A safety laser scanner watches behind a driverless vehicle as it backs into stations. It needs a support across an opening in the chassis through which the battery is also drawn out.

Requirements, with x from the vehicle's centre and z from the floor:
- Four posts with M5 threads end in one plane, at x = ±124 and z = 212 and 248.
- The scanner's flat back, 80 mm wide, has M5 threads at x = ±26, z = 216 and 244. It faces rearward; its screws come from the chassis side.
- The scanner weighs 0.67 kg, with its centre about 40 mm behind its back face.
- Its beam may tilt by no more than 0.1° under its weight.
- Room: 30 mm in front of the posts' plane for the scanner's screws, and z = 190 to 270.
- It comes off with the scanner attached.
- 40 a year, indoors behind a cover.

Posts and scanner back are parallel planes, so a flat plate is enough: no bends, and no angle to get wrong. I laser cut it from 4 mm aluminium 6061.

The tilt limit sets the stiffness. The scanner's weight twists the plate with 6.6 N × 40 mm = 263 Nmm, half to each side, over the 98 mm between scanner and post screws. With a torsion constant of 56 × 4³ / 3 = 1,195 mm⁴, that turns it by about 0.0004 rad, or 0.024°.

The plate is 268 × 56 mm, which leaves 10 mm from the post holes' centres to the edges. Corners have an 8 mm radius. All eight holes are 5.5 mm clearance holes: the outer screws go in from the rear, the inner ones from the chassis side. Removing the four outer screws frees plate and scanner together.

CAD program (FreeCAD, mm):

```python
"""Rear scanner mount."""

import FreeCAD as App
import Part
from FreeCAD import Vector

SIDES = (-1, 1)  # left and right, or front and rear
CLEAR = {3: 3.4, 4: 4.5, 5: 5.5, 6: 6.6, 8: 9, 10: 11}  # ISO 273 clearance holes
MOUNT_T = 4
REAR_MOUNT_POSTS = [(s * 124, z) for s in SIDES for z in (212, 248)]
REAR_SCANNER_SCREWS = [(s * 26, z) for s in SIDES for z in (216, 244)]


def holes(points, d, start, end):
    """Cylinders along Y at the (x, z) points."""
    return [Part.makeCylinder(d / 2, end - start, Vector(x, start, z), Vector(0, 1, 0)) for x, z in points]


(x, low), (_, high) = REAR_MOUNT_POSTS[2:]
mount = Part.makeBox(2 * (x + 10), MOUNT_T, high - low + 20, Vector(-x - 10, 0, low - 10))
corners = [e for e in mount.Edges if e.BoundBox.YLength > MOUNT_T / 2]
mount = mount.makeFillet(8, corners)
mount = mount.cut(holes(REAR_MOUNT_POSTS + REAR_SCANNER_SCREWS, CLEAR[5], -1, MOUNT_T + 1))

result = mount
Part.show(result)
```
